We need the gear that takes the drive off a small servo motor, 100,000 a year.

Measure from the motor's front face. The shaft is 1.5 mm, knurled to 1.6 mm from 2.5 to 4.3 mm, where it ends. The gear goes on from the end and must stay on without a key.

It drives a brass wheel on a parallel axis 9.0 mm away: 49 teeth, module 0.3, 20° pressure angle, profile shift −0.4, standing from 3.1 to 4.1 mm. The wheel's teeth are already thinned by 0.06 mm; the mesh should have 0.08 mm of backlash in all.

The gear turns inside a fixed plastic bore of 4.5 mm with a roof at 5.45 mm. The motor reaches 18,600 rpm and stalls at 7.2 mN m. The teeth are greased.

Centres of 9.0 mm at module 0.3 hold 60 teeth in all, so this gear has 11. So few would be undercut without a shift of at least 1 − 11/17.1 = 0.36; +0.4 avoids that and matches the wheel's −0.4. The tips come to 4.14 mm, which leaves almost 0.2 mm to the plastic all round.

At stall the tooth force is only 7.2 / 1.65 = 4.4 N, so brass C360 is strong enough. It is turned and hobbed, with the teeth running from end to end.

The bore is 1.5 mm and presses onto the 1.6 mm knurl, with 0.65 mm of metal left under the tooth roots. A 0.1 mm chamfer starts it on the shaft. The gear is 1.8 mm long, the whole length of the knurl. That gives more grip than the wheel's 1.0 mm would, and the mesh stays full if the pinion sits a little high or low.

The part in FreeCAD (millimetres):

```python
"""Motor pinion. z = 0 is its chamfered end, which faces the motor and stands 2.5 mm from the motor's front face."""

import math

import FreeCAD as App
import Part
from FreeCAD import Vector

LEAD_IN = 0.1
PRESSURE_ANGLE = 20.0


class Gear:
    """Involute teeth as the hob leaves them."""

    def __init__(self, module, teeth, shift, backlash=0.02):
        self.module = module
        self.teeth = teeth
        self.shift = shift
        self.backlash = backlash  # its share of the mesh's

    @property
    def tip_d(self):
        return self.module * (self.teeth + 2 + 2 * self.shift)

    @property
    def root_d(self):
        return self.module * (self.teeth - 2.5 + 2 * self.shift)


PINION = Gear(0.3, 11, 0.4)
MOTOR_PINION_L = 1.8
MOTOR_PINION_BORE = 1.5


def tooth_form(gear, z):
    """The section of a gear at height z, with a tooth on +x."""
    angle = math.radians(PRESSURE_ANGLE)
    pitch_r, root_r, tip_r = gear.module * gear.teeth / 2, gear.root_d / 2, gear.tip_d / 2
    base_r = pitch_r * math.cos(angle)
    thickness = gear.module * (math.pi / 2 + 2 * gear.shift * math.tan(angle)) - gear.backlash

    def half_width(r):
        roll = math.acos(min(base_r / r, 1))
        return thickness / (2 * pitch_r) + math.tan(angle) - angle - math.tan(roll) + roll

    def point(r, a):
        return Vector(r * math.cos(a), r * math.sin(a), z)

    radii, step = (root_r, (root_r + tip_r) / 2, tip_r), 2 * math.pi / gear.teeth
    arcs = []
    for k in range(gear.teeth):
        rise = [point(r, k * step - half_width(r)) for r in radii]
        fall = [point(r, k * step + half_width(r)) for r in reversed(radii)]
        arcs.append(Part.Arc(*rise))
        arcs.append(Part.Arc(rise[-1], point(tip_r, k * step), fall[0]))
        arcs.append(Part.Arc(*fall))
        arcs.append(Part.Arc(fall[-1], point(root_r, (k + 0.5) * step), point(root_r, (k + 1) * step - half_width(root_r))))
    return Part.Face(Part.Wire([arc.toShape() for arc in arcs]))


gear = PINION
width = MOTOR_PINION_L
bore = MOTOR_PINION_BORE

wheel = tooth_form(gear, 0).extrude(Vector(0, 0, width))
wheel = wheel.cut(Part.makeCylinder(bore / 2, width))
wheel = wheel.cut(Part.makeCone(bore / 2 + LEAD_IN, bore / 2, LEAD_IN))

result = wheel
Part.show(result)
```
